The stator core of a small brushless motor is a stack 84 mm high, made of identical sheets. It surrounds an eight-pole rotor, 30 mm across, that turns at 3000 rpm and puts about 0.85 T into the gap. The stack is shrunk into an aluminium seat of 54.9 ±0.01 mm, which must still grip at 100 C, where it has grown 0.05 mm more than the core. Twelve coils of 36 turns, 0.57 mm over the enamel, are wound from the bore by a needle 1.6 mm across. End insulators locate with four 1.3 mm pegs at radius 25.8, 90 degrees apart and in line with teeth. The rotor needs as many sheets of the same steel, 25.6 mm across. At 20,000 motors a year, the number of sheets follows from the thickness chosen.

Eight poles at 3000 rpm reverse the flux at 200 Hz. I take 0.5 mm M400-50A, so 168 sheets make the stack, or 3.4 million a year. That is work for a progressive die, and the 31 mm bore lets the rotor's sheet be punched out of the same strip first.

The bore leaves a 0.5 mm running gap. Each tooth gathers 8.1 mm of bore into 4.4 mm of width, so it carries 8.1 × 0.85 / 4.4 = 1.6 T. The ring behind the slots is 2.4 mm at its thinnest and takes half of a tooth's flux each way.

The slot mouth is 2 mm wide, so that the needle passes with 0.2 mm on each side. The teeth have parallel flanks, which lets the coil's layers lie flat.

The outside is 55 +0.05/−0.03 mm, which gives at least 0.06 mm of grip cold. The four 1.4 mm holes lie behind tooth roots, where the flux divides, and also align the sheets.

The part in CadQuery (millimetres):

```python
"""Stator lamination."""

import math
import cadquery as cq

SLOTS = 12
SHEET_T = 0.5
STATOR_OD = 55
STATOR_BORE = 31
TOOTH_W, TIP_BACK, SLOT_FLOOR, SLOT_MOUTH, SLOT_R = 4.4, 16.5, 24.85, 2, 0.5
STACK_PIN_R = 25.8
STACK_PIN_HOLE = 1.4


def polar(radius, angle):
    return radius * math.cos(math.radians(angle)), radius * math.sin(math.radians(angle))


def turned(point, angle):
    c, s = polar(1, angle)
    return point[0] * c - point[1] * s, point[0] * s + point[1] * c


TOOTH_ANGLES = [360 / SLOTS * k for k in range(SLOTS)]
SLOT_ANGLES = [angle + 180 / SLOTS for angle in TOOTH_ANGLES]


def slot_side():
    """Corners of the side of a slot that lies along x, from the mouth to the floor."""
    half = 180 / SLOTS
    c, s = polar(1, half)
    flank = TOOTH_W / 2
    mouth = (TIP_BACK * s - SLOT_MOUTH / 2) / c
    floor = (SLOT_FLOOR - flank * s) / c
    return [turned(p, -half) for p in ((TIP_BACK, mouth), (TIP_BACK, flank), (floor, flank))]


def both_sides(side):
    return side + [(x, -y) for x, y in reversed(side)]


SLOT_CORNERS = both_sides([(STATOR_BORE / 2 - 1, -SLOT_MOUTH / 2), *slot_side()])

# All corners wider than the mouth are rounded
slot = (
    cq.Workplane("XY")
    .polyline(SLOT_CORNERS)
    .close()
    .extrude(SHEET_T)
    .edges("|Z")
    .filter(lambda e: abs(e.Center().y) > 0.6 * SLOT_MOUTH)
    .fillet(SLOT_R)
)

sheet = (
    cq.Workplane("XY")
    .circle(STATOR_OD / 2)
    .circle(STATOR_BORE / 2)
    .extrude(SHEET_T)
    .cut(
        cq.Workplane("XY")
        .polarArray(STACK_PIN_R, 0, 360, 4)
        .circle(STACK_PIN_HOLE / 2)
        .extrude(SHEET_T)
    )
)
for angle in SLOT_ANGLES:
    sheet = sheet.cut(slot.rotate((0, 0, 0), (0, 0, 1), angle))

result = sheet
```
